This part closes the gear train of a waterproof servo and carries it on its mounting plate. Origin: centre of the 61 × 30 mm body, at its bottom face; mm.

- Joins the middle case at Z 38.6, round a 59 × 27.8 spigot with a 1.1 O-ring. M2.5 screws at (±27.75, ±12.25); 2 mm dowels at (-25, -13.3) and (25, 13.3).
- Plate: under the part at Z 39.5, cut-out 61.5 × 30.5, M5 screws on 73 × 20.
- Output shaft at (-17.5, 0): 10 × 19 × 5 bearing from Z 51.4, 9 × 13 × 3 lip seal above it.
- Bushes 4 long, faces at Z 54.5: Ø7 at (-3.2, -3.8), Ø5.5 at (9.1, -4.5), Ø4.5 at (6.1, 5.5). Bearing 8 × 2.5 at (14.8, 7.1), Z 54.6.
- Gears reach 13.6 from the centreline and up to Z 54.2.
- Loads: 1,300 N at the output bearing; 440 N sideways on the shaft at Z 65.4.
- IP67, removable by hand, 1,000 a year.

At 1,000 a year I mill it from 6061-T6 and anodise it. All the seats are cut from the inside in one holding, so the gear centres don't depend on re-clamping.

The gears come to 13.6 mm from the centreline, so the cavity is 13.95 mm half-wide and the side walls are 1.05 mm. The roof is 0.9 mm, and 0.65 mm over the three bush seats. Ribs 1.2 mm wide under it tie the bush and bearing bosses to each other and to the walls. The output bearing's seat is 19.01 mm, a slip fit, so the case lifts off by hand.

The ears are 4 mm thick. The side load acts 25.9 mm above the plate: 440 × 25.9 / 20 is 570 N on two screws, or 285 N each. On a 6 mm lever and about 12 mm of ear that is 53 MPa.

Reliefs in the four top corners put the screw heads at Z 49.8. Four corner pads meet the middle case outside the O-ring, so it is squeezed to 0.9 mm and the screws stay outside the seal.

CAD program (CadQuery, mm):

```python
"""Top case."""

import math
import cadquery as cq

LENGTH, WIDTH, HEIGHT, CORNER = 61, 30, 60.4, 3
JOINT_HIGH = 38.6
ROOF = 59.4
ROOF_CHAMFER = 1
LEAD_IN = 0.3
BOSS_D, BOSS_CHAMFER = 16, 0.5
EAR_LENGTH, EAR_THICK, EAR_CORNER, EAR_FILLET = 83, 4, 5, 1
MOUNT_X, MOUNT_Y, MOUNT_D = 73, 20, 6  # four M5 mounting screws
RELIEF = 5.5
RELIEF_CORNER = 3
RELIEF_TOP = 49.8
SCREW_CLEAR = 2.7
SCREW_X, SCREW_Y = LENGTH - RELIEF, WIDTH - RELIEF
GLAND_HIGH = 0.9
GLAND_WIDE = 1.3
WINDOW_HIGH = 42.6
SPIGOT_LENGTH = 59
SPIGOT_WIDTH = 27.8
SPIGOT_PLAY = 0.05
EAR_Z = JOINT_HIGH + GLAND_HIGH
INSIDE_CORNER = 2.2
SKIN = 0.9
OUTPUT_X = -17.5
STAGES = {1: (0.3, 12, 37), 2: (0.3, 11, 48), 3: (0.4, 11, 41), 4: (0.6, 10, 31), 5: (0.8, 11, 26)}
PRESS = 0.02
SLIP = 0.01
MOTOR_X, FOURTH_ANGLE, THIRD_ANGLE, FIRST_ANGLE = 16.7, -15, -3, 105  # the gears' directions from the output, the fourth gear and the motor
BUSH_D = {3: 4.5, 4: 5.5, 5: 7}
BUSH_LONG = 4
BUSH_PROUD = 0.1
EDGE = 0.2
REAMER_END = 0.6
BUSH_ROOM = 0.25  # behind each bush in its seat, for ISO 3547's tolerance on its length
BOSS_WALL = {2: SKIN, 3: SKIN, 4: 1.4, 5: 2}  # round the seats of each stage's pinion
UPPER = {"d": 19, "wide": 5, "shoulder": 16.5}
SMALL = {"d": 8, "wide": 2.5, "shoulder": 6.5}
UPPER_BEARING_Z, BEARING_PLAY = 51.4, 0.1
CEILING = 54.6
RIB = 1.2
SHAFT_HOLE = 10.2
SEAL_D = 13
SEAL_WIDE = 3
SEAL_Z = 56.7
DOWEL_D, DOWEL_LONG, DOWEL_Z, DOWELS = 2, 8, 35.8, [(-25, -13.3), (25, 13.3)]


def polar(centre, radius, angle):
    return centre[0] + radius * math.cos(math.radians(angle)), centre[1] + radius * math.sin(math.radians(angle))


def centres(stage):
    module, pinion, wheel = STAGES[stage]
    return module * (pinion + wheel) / 2


def apex(a, from_a, b, from_b):
    """The point at those distances from a and b, on the left of the way from a to b."""
    span, line = math.dist(a, b), math.degrees(math.atan2(b[1] - a[1], b[0] - a[0]))
    return polar(a, from_a, line + math.degrees(math.acos((from_a ** 2 + span ** 2 - from_b ** 2) / (2 * from_a * span))))


OUTPUT_AT, MOTOR_AT = (OUTPUT_X, 0), (MOTOR_X, 0)
FOURTH_AT = polar(OUTPUT_AT, centres(5), FOURTH_ANGLE)
THIRD_AT = polar(FOURTH_AT, centres(4), THIRD_ANGLE)
FIRST_AT = polar(MOTOR_AT, centres(1), FIRST_ANGLE)
SECOND_AT = apex(THIRD_AT, centres(3), FIRST_AT, centres(2))
PINION_AT = {2: FIRST_AT, 3: SECOND_AT, 4: THIRD_AT, 5: FOURTH_AT}
BOSS = {stage: d + 2 * BOSS_WALL[stage] for stage, d in {2: SMALL["d"], **BUSH_D}.items()}
CASE_SCREWS = [(i * SCREW_X / 2, j * SCREW_Y / 2) for i, j in ((-1, -1), (1, -1), (1, 1), (-1, 1))]
UPPER_SHOULDER, SMALL_SHOULDER = UPPER_BEARING_Z + UPPER["wide"] + BEARING_PLAY, CEILING + SMALL["wide"] + BEARING_PLAY  # closing the case puts no load on the balls
BUSH_UNDER = CEILING - BUSH_PROUD
BUSH_ROOF = BUSH_UNDER + BUSH_LONG + BUSH_ROOM


def circles(places, d, z0, z1):
    return cq.Workplane("XY", origin=(0, 0, z0)).pushPoints(places).circle(d / 2).extrude(z1 - z0)


def rounded(length, width, r, z0, z1):
    return cq.Workplane("XY", origin=(0, 0, z0)).rect(length, width).extrude(z1 - z0).edges("|Z").fillet(r)


def corner_pads():
    """The four pads on which a cover meets the middle case, outside the seal."""
    diamond = cq.Workplane("XY", origin=(0, 0, JOINT_HIGH)).polygon(4, WINDOW_HIGH + WIDTH).extrude(GLAND_HIGH)
    return rounded(LENGTH, WIDTH, CORNER, JOINT_HIGH, EAR_Z).cut(diamond)


def roof():
    """The upper part of the body, with room for a screw head at each corner."""
    block = cq.Workplane("XY", origin=(0, 0, RELIEF_TOP)).rect(LENGTH, WIDTH).extrude(ROOF - RELIEF_TOP)
    relief = rounded(3 * RELIEF, 3 * RELIEF, RELIEF_CORNER, RELIEF_TOP, ROOF)
    for i in (-1, 1):
        for j in (-1, 1):
            block = block.cut(relief.translate((i * (LENGTH + RELIEF) / 2, j * (WIDTH + RELIEF) / 2, 0)))
    return block.faces(">Z").edges().chamfer(ROOF_CHAMFER)


def room(z0, z1, within=None, less=(), r=INSIDE_CORNER):
    """A cavity parallel to a spigot, less the bosses that stand in it, as far as the cutter reaches into its corners."""
    length, width = SPIGOT_LENGTH + 2 * SPIGOT_PLAY, SPIGOT_WIDTH + 2 * SPIGOT_PLAY
    diagonal = (WINDOW_HIGH + WIDTH) / 2 + (SPIGOT_PLAY - GLAND_WIDE) * math.sqrt(2)
    plane = cq.Workplane("XY", origin=(0, 0, z0))
    cavity = plane.rect(length, width).extrude(z1 - z0).edges("|Z").chamfer((length + width) / 2 - diagonal)
    if within:
        cavity = cavity.intersect(cq.Workplane("XY", origin=(0, 0, z0)).polyline(within).close().extrude(z1 - z0))
    for solid in less:
        cavity = cavity.cut(solid)
    outline = cavity.faces(">Z").val().outerWire().offset2D(-r)[0].offset2D(r)[0]
    return cq.Workplane(obj=cq.Solid.extrudeLinear(outline, [], cq.Vector(0, 0, z0 - z1)))


def between(x0, x1):
    return [(x0, -WIDTH), (x1, -WIDTH), (x1, WIDTH), (x0, WIDTH)]


def rib(a, b, z0, z1, wide=RIB):
    angle = math.degrees(math.atan2(b[1] - a[1], b[0] - a[0]))
    middle = ((a[0] + b[0]) / 2, (a[1] + b[1]) / 2, z0)
    return cq.Workplane("XY", origin=middle).slot2D(math.dist(a, b) + wide, wide, angle).extrude(z1 - z0)


def to_wall(at):
    """A point beyond the nearer long side, straight across from at."""
    return at[0], math.copysign(WIDTH, at[1])


def bearing_ring(z0, z1):
    return circles([OUTPUT_AT], UPPER["d"] + 2 * SKIN, z0, z1)


def upper_gear_room():
    z0, z1 = UPPER_BEARING_Z, CEILING
    return room(z0, z1, between(OUTPUT_X, LENGTH), [bearing_ring(z0, z1)])


def roof_pockets():
    """Four pockets under the roof; the ribs between them tie the gears' seats to each other and to the walls."""
    z0, z1 = CEILING, ROOF - SKIN
    first, second, third, fourth = PINION_AT.values()
    bays = [
        [to_wall(fourth), to_wall(third), third, fourth],
        [(OUTPUT_X, -WIDTH), to_wall(fourth), fourth, OUTPUT_AT],
        [OUTPUT_AT, fourth, third, second, first, to_wall(first), (OUTPUT_X, WIDTH)],
        [to_wall(third), (LENGTH, -WIDTH), (LENGTH, WIDTH), to_wall(first), first, third],
    ]
    seats = [bearing_ring(z0, z1)] + [circles([at], BOSS[stage], z0, z1) for stage, at in PINION_AT.items()]
    pockets = []
    for points in bays:
        sides = zip(points, points[1:] + points[:1])
        ribs = [rib(a, b, z0, z1) for a, b in sides if a in PINION_AT.values() or b in PINION_AT.values()]
        pockets.append(room(z0, z1, points, seats + ribs))
    return pockets


def seat(at, d, mouth, floor, lead=LEAD_IN):
    """A flat-bottomed bore from mouth to floor, with a lead-in."""
    cone = cq.Solid.makeCone(d / 2 + lead, d / 2, lead, cq.Vector(at[0], at[1], mouth))
    return circles([at], d, mouth, floor).union(cq.Workplane(obj=cone))


ear_top = EAR_Z + EAR_THICK

# Ears, blended into the end walls
body_foot = cq.selectors.BoxSelector(
    (-EAR_LENGTH / 2, -WIDTH / 2 - 1, ear_top - 0.01), (EAR_LENGTH / 2, WIDTH / 2 + 1, ear_top + 0.01)
)
case = (
    rounded(2 * EAR_LENGTH, 2 * WIDTH, EAR_CORNER, EAR_Z, ear_top)
    .union(rounded(LENGTH, WIDTH, CORNER, ear_top, RELIEF_TOP))
    .edges(body_foot)
    .fillet(EAR_FILLET)
    .intersect(rounded(EAR_LENGTH, WIDTH, EAR_CORNER, EAR_Z, RELIEF_TOP))
)
mounts = [(i * MOUNT_X / 2, j * MOUNT_Y / 2) for i in (-1, 1) for j in (-1, 1)]
case = case.cut(circles(mounts, MOUNT_D, EAR_Z, ear_top))

# Roof with its corner reliefs, shaft boss and the pads at the joint
case = (
    case.union(roof())
    .union(circles([OUTPUT_AT], BOSS_D, ROOF, HEIGHT).faces(">Z").edges().chamfer(BOSS_CHAMFER))
    .union(corner_pads())
    .cut(circles(CASE_SCREWS, SCREW_CLEAR, JOINT_HIGH, RELIEF_TOP))
)

# Gear room
case = case.cut(room(EAR_Z, UPPER_BEARING_Z)).cut(upper_gear_room())
for pocket in roof_pockets():
    case = case.cut(pocket)

# Slip seat for the bearing, and press seat for the shaft seal
case = (
    case.cut(seat(OUTPUT_AT, UPPER["d"] + SLIP, UPPER_BEARING_Z, UPPER_SHOULDER))
    .cut(circles([OUTPUT_AT], UPPER["shoulder"], UPPER_SHOULDER, UPPER_SHOULDER + LEAD_IN))
    .cut(seat(OUTPUT_AT, SEAL_D, UPPER_SHOULDER + LEAD_IN, SEAL_Z + SEAL_WIDE))
    .cut(circles([OUTPUT_AT], SHAFT_HOLE, SEAL_Z, HEIGHT))
)

# Seats for the bushes, the first gear's bearing and the dowels
for stage, d in BUSH_D.items():
    case = case.cut(seat(PINION_AT[stage], d, CEILING, BUSH_ROOF))
case = case.cut(seat(FIRST_AT, SMALL["d"] + SLIP, CEILING, SMALL_SHOULDER))
case = case.cut(circles([FIRST_AT], SMALL["shoulder"], SMALL_SHOULDER, ROOF - SKIN))
for at in DOWELS:
    case = case.cut(seat(at, DOWEL_D + PRESS, JOINT_HIGH, DOWEL_Z + DOWEL_LONG + REAMER_END, EDGE))

result = case
```
